When a breaker truck moves into service, a ramp on it must let the shutter before the lower live contacts sink by its own weight. When it leaves, a spring must lift the shutter again. We need the lever between them, 1,200 a year.

It turns on a shoulder screw, 10 mm thick and 4.2 mm long, on the inner face of the right rail. From this pivot:

- Ramp: pushes a bought roller with an M8×1 stud down by 35 mm, 70 mm behind the pivot. It slopes by 30°, and its edge lies 37 to 40 mm inside the rail's inner face.
- Shutter: moves 140 mm, half above and half below pivot height, and takes up to 38 N to lift. Its ledge is a 2 mm edge, 1 to 3 mm outside the rail's inner face, from 253 to 287 mm back.
- Spring: 4 mm wire, hooked to the rail 53 mm ahead and 118 mm below. It pulls 210 N with the shutter up, 500 N with it down.
- Stop: a tab on the rail meets the lever's upper edge 45 mm behind the pivot.

The ramp gives 35 mm and the shutter needs 140, a ratio of four. With the roller 70 mm from the pivot, the arm is 280 mm long and swings 29°.

High-yield steel S355MC, 4 mm thick, is laser cut, bent and zinc plated. That thickness runs with 0.2 mm of play on the shoulder screw and gives the roller's stud four turns of thread. The pivot hole is reamed to 10.2 mm.

A tail points forward and slightly up, with the spring's hole 65 mm from the pivot. With the shutter up the spring pulls on a 63 mm arm, so the tip lifts with 210 × 63 / 280 = 47 N against the 38 N needed. The tail's neck holds: with the shutter down, 500 × 27 / (4 × 16² / 6) = 79 MPa.

The weakest place is the arm between roller and pivot, because the ramp bears on the roller 36 mm inward of the middle of the lever's thickness. Near the end of the slope the arm points 11° down and the spring pulls 470 N, 54 mm from the pivot. That takes 470 × 54 / 70 = 363 N at the roller, square to the arm, and the slope adds 363 × tan 41° = 316 N along it. The first twists the arm with 363 × 36 / (0.3 × 30 × 4²) = 91 MPa, the second bends it flatwise with 316 × 36 / (30 × 4² / 6) = 142 MPa; together that is √(142² + 3 × 91²) = 212 MPa. Mild steel S235 yields at 235 MPa, a factor of only 1.1 where 1.5 is usual. So the lever is of S355MC, which gives 355 / 212 = 1.7.

The arm tapers from 30 mm at the roller to 12 mm near the tip, as the bending moment falls. Its upper edge stays straight up to the roller, where the stop meets it. At the tip a tab is bent 20 mm outward, so that it reaches under the shutter's ledge, beyond the rail's face.

The model, in build123d:

```python
"""Right lever."""

from math import cos, dist, radians, sin
from build123d import *

HOOK_PLAY = 2
LEVER_LENGTH = 280
LEVER_ROLLER = 70
LEVER_HALF = 15
LEVER_T = 4  # of S355MC: the ramp twists and bends the arm too hard for S235
LEVER_TAIL = 65
TAIL_ANGLE = 157
SPRINGS = {"Closing spring": (60, 9, 32, 390),
           "Opening spring": (48, 7, 3.5, 66.5),  # presses 525 N open, 1960 N closed
           "Toggle spring": (28, 5.5, 26, 183),  # pulls 1250 N at either stop, and throws the blades with 8 J
           "Shutter spring": (30, 4, 15, 106),  # pulls 210 N shut, 500 N open: 48 N at the lever's tip, where weight and friction take 31 to 38
           "Latch spring": (22, 1.8, 18, 170),  # presses 22 N latched, 36 N drawn
           "Contact spring": (38, 7, 3.5, 58)}  # presses 1620 N open, 2460 N closed
WIRE = {name: sizes[1] for name, sizes in SPRINGS.items()}


def swung(centre, radius, angle):
    """The point at that radius and angle from a centre."""
    return centre[0] + radius * cos(radians(angle)), centre[1] + radius * sin(radians(angle))


CUT = Mode.SUBTRACT


def outline(points):
    """A polygon; a third number rounds that corner."""
    turn = sum(a[0] * b[1] - b[0] * a[1] for a, b in zip(points, [*points[1:], points[0]]))
    with BuildSketch(mode=Mode.PRIVATE) as sketch:
        Polygon(*[p[:2] for p in (points if turn > 0 else points[::-1])], align=None)
        for radius in sorted({p[2] for p in points if len(p) > 2}):
            corners = [p[:2] for p in points if p[2:] == (radius,)]
            fillet([v for v in sketch.vertices() if any(dist((v.X, v.Y), c) < 0.001 for c in corners)], radius)
    return sketch.sketch


def push(sketch, axis, start, end, mode=Mode.ADD):
    """Extrudes a sketch along an axis, from start to end."""
    low, high = sorted((start, end))
    plane = {"X": Plane.YZ.offset(low), "Y": Plane.XZ.offset(-high), "Z": Plane.XY.offset(low)}[axis]
    extrude(plane * sketch, high - low, dir=plane.z_dir, mode=mode)


def prism(axis, start, end, points, mode=Mode.ADD):
    push(outline(points), axis, start, end, mode)


def fold(axis, start, end, path, t):
    """Folded sheet: the path is one of its faces, the metal lies to the left, the inside radius is one thickness."""
    ways = [((b[0] - a[0]) / dist(a, b), (b[1] - a[1]) / dist(a, b)) for a, b in zip(path, path[1:])]
    near, far = [], []
    for point, a, b in zip(path, [ways[0], *ways], [*ways, ways[-1]]):
        turn, mitre = a[0] * b[1] - a[1] * b[0], t / (1 + a[0] * b[0] + a[1] * b[1])
        radii = [(), ()] if a is b else [(2 * t,), (t,)] if turn > 0 else [(t,), (2 * t,)]
        near.append((*point, *radii[0]))
        far.append((point[0] - (a[1] + b[1]) * mitre, point[1] + (a[0] + b[0]) * mitre, *radii[1]))
    prism(axis, start, end, near + far[::-1])


def rounds(axis, start, end, d, points=((0, 0),), mode=Mode.ADD):
    with BuildSketch(mode=Mode.PRIVATE) as sketch:
        with Locations(*points):
            Circle(d / 2)
    push(sketch.sketch, axis, start, end, mode)


def holes(axis, start, end, d, points=((0, 0),)):
    rounds(axis, start, end, d, points, CUT)


side = 1

tip, (y, z) = LEVER_LENGTH - LEVER_T / 2, swung((0, 0), LEVER_TAIL, TAIL_ANGLE)
tail = [(0, LEVER_HALF), (y - 10, z + 13, 8), (y - 10, z - 7, 8), (y / 2, 8, 15)] if side > 0 else [(-LEVER_HALF, LEVER_HALF, 12)]
with BuildPart() as part:
    prism("X", 0, LEVER_T, [*tail, (-LEVER_HALF, -LEVER_HALF, 12), (LEVER_ROLLER, -LEVER_HALF), (tip - 25, -6), (tip - 25, 6), (LEVER_ROLLER, LEVER_HALF)])
    fold("Z", -6, 6, [(LEVER_T, tip - 30), (LEVER_T, tip), (24, tip)], LEVER_T)
    holes("X", 0, LEVER_T, 10.2)
    holes("X", 0, LEVER_T, 8, [(LEVER_ROLLER, 0)])
    if side < 0:
        mirror(about=Plane.YZ, mode=Mode.REPLACE)
    else:
        holes("X", 0, LEVER_T, WIRE["Shutter spring"] + HOOK_PLAY, [(y, z)])

result = part.part
```
